This strut locks a pair of pliers by passing dead centre. Datum: its pivot C, with the heel centre E at (0, 63).

At C it turns on a 5.85 mm pin between walls 4.2 mm apart. At E it pushes a screw's flat 6 mm end with 5.5 kN and a steel floor, square to that end, with 2.0 kN. The floor is flat for 4.2 mm of width and lies 5.4 mm from the screw's axis. The heel turns there as the tool opens. The handle round it is 10.4 mm wide inside, with lips that leave a 4.6 mm slot; the heel must not fall out.

Locked, a release lever stops the link at about (21, 33), on a face 14° from the y axis, with 160 N. At 55° open the link must stop against a floor on the side away from E, whose normal then stands 27° from the -y axis, towards +x. The floor is 11.9 mm from C at its middle, but it is rounded across at about R2, so a 4 mm thick link meets it at 10.6 mm. A 5.2 mm spring passes with its axis 8.3 mm from C on the -x side.

Oily, damp service; 200,000 a year.

Everything here lies in one plane, so the link is a flat blank of 4 mm C45 plate. It runs with 0.1 mm each side at C and passes the 4.6 mm slot.

The heel is round, R5.35, so it bears the same way at every angle. On the screw 5.5 kN over 4 mm gives about 3,100 MPa of contact pressure, so the link is hardened to about 48 HRC and will still bed in a little.

A lug 5 mm across is half sheared 2 mm out of one face of the heel. It widens the heel to 6 mm, more than the slot, so the heel stays in with no extra piece.

A hump on the +x side meets the release lever and fixes the locked position. In front of C a spur reaches 12.3 mm. At 55° it stands 10.6 mm out along the floor's normal, and there its two edges stop on the floor's rounded sides. The back edge stays within 5 mm of the centreline at C, 0.7 mm clear of the spring. The pivot hole is reamed to 6 mm, and the part is nickel plated.

The model, in OpenSCAD:

```openscad
// Toggle link.

$fn = 96;

FRAME_SHEET = 2;
LINK_T = 4;
PIN = 6;
LINK_LENGTH = 63;  // C to E; locked, C stands 1 past dead centre
BACK_R = 5.1;  // leaves a flat in the grip's floor, as wide as the link's heel
GRIP = [-7.4, 7.2, BACK_R, 17];
LINK_BOSS = 5.5;  // round C
LINK_BACK = 5;  // the back is lower, to clear the spring
SPRING_NOTCH = [[-4.4, 34.6, 2], [-1.5, 31.5, 5], [-1.7, 24.5, 5], [-4.7, 21.6, 2]];
SPUR = [-2, -16.2, 2];  // too long to pass the handle's floor, it stops the pliers wide open
HUMP = [[LINK_BOSS, 16, 8], [20.2, 31.5, 6], [23.7, 38, 2], [11, 32, 3], [2.8, 41, 12]];
HEEL_R = -GRIP[0] - FRAME_SHEET - 0.05;  // round about E: it rides on the fixed handle's floor and bears on the screw's end
HEEL = [
    [HEEL_R, LINK_LENGTH - 3, 10],
    [HEEL_R, LINK_LENGTH + HEEL_R, HEEL_R - 0.01],
    [-HEEL_R, LINK_LENGTH + HEEL_R, HEEL_R - 0.01],
    [-HEEL_R, LINK_LENGTH - 3, 10],
    [-3.7, LINK_LENGTH - 10, 20]
];
LINK_EDGE = concat(
    SPRING_NOTCH,
    [[-LINK_BACK, -1.5, 8], SPUR, [LINK_BOSS, -1.5, 8]],
    HUMP,
    HEEL
);
LUG_D = 5;
LUG_HEIGHT = 2;  // half sheared from the heel, it runs under the slot's lip as a swaged head would
eps = 0.01;

function xy(p) = [p[0], p[1]];
function unit(v) = v / norm(v);

// The arc that rounds a corner (x, y, radius) between its two neighbours.
function rounded(before, corner, after) =
    let (
        r = corner[2],
        back = unit(xy(before) - xy(corner)),
        ahead = unit(xy(after) - xy(corner)),
        half = acos(back * ahead) / 2,
        centre = xy(corner) + unit(back + ahead) * r / sin(half),
        start = xy(corner) + back * r / tan(half) - centre,
        from = atan2(start[1], start[0]),
        sweep = sign(cross(ahead, back)) * (180 - 2 * half),
        steps = max(2, ceil($fn * abs(sweep) / 360))
    )
    [for (i = [0 : steps])
        let (a = from + sweep * i / steps)
        centre + r * [cos(a), sin(a)]];

// A closed outline from its corners, each (x, y, radius).
module outline(corners) {
    n = len(corners);
    polygon([
        for (i = [0 : n - 1])
            each rounded(corners[(i + n - 1) % n], corners[i], corners[(i + 1) % n])
    ]);
}

module link() {
    difference() {
        union() {
            linear_extrude(height = LINK_T, center = true)
                outline(LINK_EDGE);
            translate([0, LINK_LENGTH, LINK_T / 2 - eps])
                cylinder(d = LUG_D, h = LUG_HEIGHT + eps);
        }
        cylinder(d = PIN, h = LINK_T + 2 * eps, center = true);
        translate([0, LINK_LENGTH, -LINK_T / 2 - eps])
            cylinder(d = LUG_D, h = LUG_HEIGHT + eps);
    }
}

link();
```
